Please design the front cover for the vertical axis: it keeps fingers and dirt off a ball screw while the carriage runs up and down around it. Distances are forward from the axis body's rear face, and x is from its middle. The end plates are 222 apart, and each has M3 clearance holes at x = ±25.5, 63 forward. Inside, the carriage's nose takes x = ±21 up to 60 forward, and a bearing housing at the top takes x = ±22 to the same depth. The carriage's web fills everything from the nose out to x = ±31 up to 44 forward. From there its ears run outside the cover, with inner faces at x = ±31. A plate crosses the front at 68. The body's own front face is at 46, open over x = ±37, and the 12 mm screw runs in the middle, 43 forward. The cover carries no load but a careless hand. Annual need is 400.

The carriage wraps round this cover, so it must be a shallow channel that stands free between the end plates. It is 59 mm wide and reaches from 45 to 67 mm forward. That leaves 1.5 mm to each ear, 1 mm to the front plate and 1 mm to the carriage's web. The sides reach 1 mm into the body's opening to keep fingers off the screw, which is 23.5 mm from their rear edges. A slot of 7.5 mm stays open on each side, for which ISO 13857 asks 20 mm to the danger. Sides that ended at 50 mm forward would leave 8.5 mm, for which it asks 80 mm.

The same section runs the full 222 mm, so I extrude it in 6063, saw it and anodise it. Four hundred pieces use about 89 m a year. A bent sheet would need added lugs for the end screws. The extrusion gets 6 mm square ribs in its front corners instead, tapped M3 at both ends.

The ribs start at x = 22.5, which is 0.5 mm clear of the bearing housing. Walls of 2 mm are enough for a hand, since nothing else bears on the cover.

The model, in build123d:

```python
"""Z cover."""

from build123d import *

UP = (0, 0, 1)
DOWN = (0, 0, -1)
RIGHT = (1, 0, 0)
AFT = (0, 1, 0)
SIDES = (-1, 1)  # left, right
CUT = Mode.SUBTRACT
PITCH = {2.5: 0.45, 3: 0.5, 4: 0.7, 5: 0.8, 6: 1, 8: 1.25}
Z_L = 222
Z_COVER_W = 59
Z_COVER_Y = -67
Z_COVER_RETURN = 22  # into the body's opening, so that the slot beside it keeps fingers off the screw
Z_COVER_PORTS = [(s * 25.5, -63) for s in SIDES]


def span(size, middle=0):
    return middle - size / 2, middle + size / 2


def at_z(z, points, about=(0, 0)):
    return [(x + about[0], y + about[1], z) for x, y in points]


def facing(point, out, along=None):
    """A place whose z points out of a face."""
    return Plane(point, x_dir=along or (AFT if abs(Vector(out).X) > 0.9 else RIGHT), z_dir=out).location


def patch(x, y, radius=0, mode=Mode.ADD):
    """A rectangle of a sketch between the given limits."""
    with Locations((sum(x) / 2, sum(y) / 2)):
        if radius:
            RectangleRounded(abs(x[1] - x[0]), abs(y[1] - y[0]), radius, mode=mode)
        else:
            Rectangle(abs(x[1] - x[0]), abs(y[1] - y[0]), mode=mode)


def drilled(points, out, d, deep):
    with Locations(*[facing(p, out) for p in points]):
        Cylinder(d / 2, deep, align=(Align.CENTER, Align.CENTER, Align.MAX), mode=CUT)


def tapped(points, out, m, deep):
    """Blind threads, with the tap drill three pitches deeper."""
    drilled(points, out, m, deep)
    drilled(points, out, m - PITCH[m], deep + 3 * PITCH[m])


def z_cover_section():
    with BuildSketch() as section:
        patch(span(Z_COVER_W), (Z_COVER_Y, Z_COVER_Y + Z_COVER_RETURN))
        fillet(section.vertices().group_by(Axis.Y)[0], 2)
        patch(span(Z_COVER_W - 4), (Z_COVER_Y + 2, 0), mode=CUT)
        for x, y in Z_COVER_PORTS:
            patch(span(6, x), span(6, y))
    return section.sketch


with BuildPart() as cover:
    extrude(z_cover_section(), Z_L)
    tapped(at_z(0, Z_COVER_PORTS), DOWN, 3, 8)
    tapped(at_z(Z_L, Z_COVER_PORTS), UP, 3, 8)

result = cover.part
```
